This pinion takes a caster's drive from an idler gear to an upright shaft, and circles the idler as the caster steers.

Datum is the top of the shaft's upper bearing, a 608 whose inner ring is 12.5 mm across at its face. The shaft is 7.96 mm, with a flat 3.5 mm from its axis, centred 5.5 mm up. From 0 to 8 mm you pass through a 20 mm hole in the steering gear, which turns with the caster. The idler has module 1.5, 32 teeth and a 20° pressure angle. It stands 37.5 mm away, from 10 to 27 mm. The motor's pinion uses the idler's teeth above 19 mm, on the same circle, so you must pass beneath it. An inductive sensor at 19 mm, with a range of 2 mm, must also see you go by.

Peak torque is 2.3 N m, reversing. Make 400 a year.

A centre distance of 37.5 mm at module 1.5 leaves 18 teeth. The peak tooth load is 2.3 / 0.0135 = 170 N. An 8 mm face takes this at about 170 / (8 × 1.5 × 0.31) = 46 MPa in the tooth root. The teeth run from 10 to 18 mm, which leaves 1 mm under both the motor's pinion and the sensor.

Below them is an 18 mm hub, with 1 mm of room in the steering gear's hole. It is smaller than the 23.25 mm root circle, so the hob runs out freely. Its 5 mm wall holds an M4 set screw at the height of the shaft's flat.

The hub ends in a 10.5 mm nose, 1 mm high. This touches only the bearing's inner ring; the full hub would rub on the outer one.

I turn it from 42CrMo4, tap it, hob the teeth and blacken it. Each tooth is 0.1 mm thin for backlash.

CAD program (build123d, mm):

```python
"""Drive pinion. The hub's end is z = 0, with a nose where it stands on an inner ring; its set screw bears on the shaft's flat."""

import math
from build123d import *

LEAD_IN = 0.5  # chamfer at the hub's lower edge
RIGHT = (1, 0, 0)
BACK = (0, 1, 0)
UP = (0, 0, 1)
ABOVE = (Align.CENTER, Align.CENTER, Align.MIN)
HERE = Location()


def facing(point, way=UP, across=None):
    """The place at a point whose z runs along way, and whose x runs along across."""
    return Plane(point, x_dir=across or (BACK if abs(way[0]) == 1 else UP if way[0] else RIGHT), z_dir=way).location


MODULE = 1.5
PINION_TEETH = 18
GEAR_W = 8
BACKLASH = 0.1
SHAFT_D = 8
PINION_L = 18
PINION_HUB = 18
SET_SCREW_IN = 5.5


def rod(d, z0, z1, places=(HERE,), mode=Mode.ADD):
    with Locations(*places), Locations((0, 0, min(z0, z1))):
        Cylinder(d / 2, abs(z1 - z0), align=ABOVE, mode=mode)


def bore(d, z0, z1, places=(HERE,)):
    rod(d, z0, z1, places, Mode.SUBTRACT)


def outline(points, plane=Plane.XY, inset=0):
    """A sketch through corners (u, v) or (u, v, radius), drawn in by inset."""
    with BuildSketch(plane) as sketch:
        flat = [p[:2] for p in points]
        area = sum(a[0] * b[1] - a[1] * b[0] for a, b in zip(flat, flat[1:] + flat[:1]))
        Polygon(*(flat if area > 0 else flat[::-1]), align=None)
        for u, v, radius in (p for p in points if len(p) > 2):
            fillet(sketch.vertices().sort_by_distance((u, v, 0))[0], radius)
        if inset:
            offset(amount=-inset, kind=Kind.INTERSECTION)
    return sketch.sketch


def turned(*points, place=HERE, mode=Mode.ADD):
    """Revolves the corners (diameter, z) about a place's z; a third number chamfers that corner."""
    spots, profile = [Vector(p[0] / 2, p[1]) for p in points], []
    for k, (point, spot) in enumerate(zip(points, spots)):
        neighbours = (spots[k - 1], spots[(k + 1) % len(spots)])
        profile += [spot + (n - spot).normalized() * point[2] for n in neighbours] if len(point) > 2 else [spot]
    revolve(outline([(p.X, p.Y) for p in profile], Plane(place * Plane.XZ.location)), Axis(place), mode=mode)


def half_tooth(teeth):
    """(radius, angle from the tooth's middle) up an involute flank of 20 degrees."""
    pitch = MODULE * teeth / 2
    base, root, tip = pitch * math.cos(math.radians(20)), pitch - 1.25 * MODULE, pitch + MODULE
    involute = lambda r: math.tan(a := math.acos(min(base / r, 1))) - a
    start = max(base, root)
    radii = [start + (tip - start) * (k / 4) ** 1.5 for k in range(5)]
    half = (math.pi * MODULE / 2 - BACKLASH) / (2 * pitch) + involute(pitch)
    return [(r, half - involute(r)) for r in [root] * (root < base) + radii]


def spur_outline(teeth, z=0):
    """A spur gear's sketch, with a tooth on +x."""
    flank, step = half_tooth(teeth), 2 * math.pi / teeth
    spot = lambda r, a: (r * math.cos(a), r * math.sin(a))
    edges = []
    for k in range(teeth):
        rising, falling = ([spot(r, k * step + s * a) for r, a in flank] for s in (-1, 1))
        for points in (rising, falling):
            edges.append(Edge.make_spline(points[-5:]))
            if len(points) > 5:
                edges.append(Edge.make_line(*points[:2]))
        edges.append(Edge.make_three_point_arc(rising[-1], spot(flank[-1][0], k * step), falling[-1]))
        edges.append(Edge.make_line(falling[0], spot(flank[0][0], (k + 1) * step - flank[0][1])))
    with BuildSketch(Plane.XY.offset(z)) as sketch:
        make_face(edges)
    return sketch.sketch


length = PINION_L
screw_in = SET_SCREW_IN
on_bearing = True

end = [(10.5, 0), (10.5, 1), (PINION_HUB, 1, LEAD_IN)] if on_bearing else [(PINION_HUB, 0, LEAD_IN)]
with BuildPart() as pinion:
    turned((0, 0), *end, (PINION_HUB, length - GEAR_W), (0, length - GEAR_W))
    extrude(spur_outline(PINION_TEETH, length - GEAR_W), amount=GEAR_W, dir=UP)
    bore(SHAFT_D, 0, length)
    bore(4, 0, PINION_HUB, [facing((0, 0, screw_in), RIGHT)])

result = pinion.part
```
